The keypad of an autoclave has two thin layers. The upper one is an opaque film with raised keys and with cut-outs over the lamps and the display. Design the lower layer, which must close those cut-outs against splashes and still let light through.

Positions from the keypad's middle, x right, y up:

- Recess in the console: 219.6 x 98.6 mm, corners R10.3, 0.6 mm deep. The film takes 0.3 mm of that depth and must end flush.
- Lamps, 3 mm: x = -78, y = -28 to 26. Display, 79 x 45 mm: (-15, 1).
- Keys: 18 mm at (82, -26); 13 mm at (49, 25) and (77, 25); 10 mm at (64, 5). Round the last, 11 mm out, four triangular arrows point outward, each drawn in an 8.8 mm circle and then rounded to R1 at its corners.
- Each key sinks 0.4 mm onto a 3 mm switch stem from below, and must stay free to move.
- Wiped daily, 5 to 40 °C.
- 2,000 a year.

This layer is a window and a gasket in one, so it is clear polycarbonate, punched from flat sheet in a single outline with its openings. It is glued to console and film with two layers of 0.05 mm adhesive film. The upper film takes 0.3 mm of the recess, which leaves 0.6 - 0.3 - 2 x 0.05 = 0.2 mm for the foil, and so its sheet is 0.2 mm thick and the film ends flush. A 0.3 mm sheet would leave no depth for the glue, and the upper film would stand 0.1 mm out of the recess.

It stays whole over the seven lamps and the display. Water that enters the film's cut-outs stops there, and the display needs no pane of its own.

At the eight keys it is cut away, 0.35 mm larger than the key all round. The switch stems pass through, and no glued surface lies under a moving key. The narrowest web, between the 10 mm key and the arrows, is still 3.1 mm wide, which leaves the film something to stick to.

The outline is 219 x 98 mm with R10 corners. That gives 0.3 mm of play on each side of the recess, so the foil drops in without buckling.

The part in CadQuery (millimetres):

```python
"""Key foil. The clear layer, which closes the windows of lamps and display."""

import cadquery as cq

FOIL_W, FOIL_H, FOIL_R, FOIL_T = 219, 98, 10, 0.2  # the film and two layers of glue fill the rest of the recess
MENU_AT = (64, 5)
ARROW_R = 11
ARROW_SIZE = 4.4
KEY_PLAY = 0.35
MODE_KEYS, START_KEY = [(49, 25), (77, 25)], (82, -26)
MENU_D, MODE_D, START_D = 10, 13, 18

# Arrows that point away from the menu key
arrows = (
    cq.Workplane("XY", origin=(*MENU_AT, 0))
    .polarArray(ARROW_R, 0, 360, 4)
    .polygon(3, 2 * (ARROW_SIZE + 2 * KEY_PLAY))
    .extrude(FOIL_T)
    .edges("|Z")
    .fillet(1 + KEY_PLAY)
)

foil = (
    cq.Workplane("XY")
    .box(FOIL_W, FOIL_H, FOIL_T, centered=(True, True, False))
    .edges("|Z")
    .fillet(FOIL_R)
    .faces(">Z")
    .workplane(origin=(0, 0, FOIL_T))
    .pushPoints([START_KEY])
    .hole(START_D + 2 * KEY_PLAY)
    .pushPoints(MODE_KEYS)
    .hole(MODE_D + 2 * KEY_PLAY)
    .pushPoints([MENU_AT])
    .hole(MENU_D + 2 * KEY_PLAY)
    .cut(arrows)
)

result = foil
```
